- End stop pad for the carriage of a small positioning stage, one at each end of the carriage's spine.
- Datum: the spine's end face, 7.8 mm wide and 2.6 mm high, flat aluminium. The pad is fixed there and must not overhang, because a nut and a slot's edges pass close by.
- It strikes a flat aluminium end plate.
- Spine 35.5 mm long, space between the end plates 88.5 mm; at least 50 mm of travel must remain with both pads in place.
- The carriage carries 2 kg and arrives at 12.7 mm/s. A motor that keeps driving may press with 140 N.
- Synthetic grease may reach it.
- 1,000 a year.

The payload's own blow is tiny: 2 × 0.0127² / 2 = 0.00016 J. The pad mainly keeps metal from striking metal. Nitrile rubber stands up to grease and comes as sheet, so a steel-rule die cuts the pad in one stroke, with no mould.

It covers the whole end face, 7.8 × 2.6 mm, to spread the load and give the glue all the area there is. The space leaves 88.5 - 35.5 - 50 = 3 mm for both pads. At 1 mm each they use 2 mm and leave 1 mm of spare travel.

A stall presses with 140 / (7.8 × 2.6) = 6.9 MPa. That squeezes such a thin pad hard, so repeated stalls have to be tested.

The part in build123d (millimetres):

```python
"""Bumper."""

from build123d import *

NECK_WIDTH = 7.8
HORN_HEIGHT = 2.6  # the spine reaches over the nut and takes the stop
BUMPER = 1
ON_FLOOR = (Align.CENTER, Align.CENTER, Align.MIN)

with BuildPart() as pad:
    Box(HORN_HEIGHT, NECK_WIDTH, BUMPER, align=ON_FLOOR)

result = pad.part
```
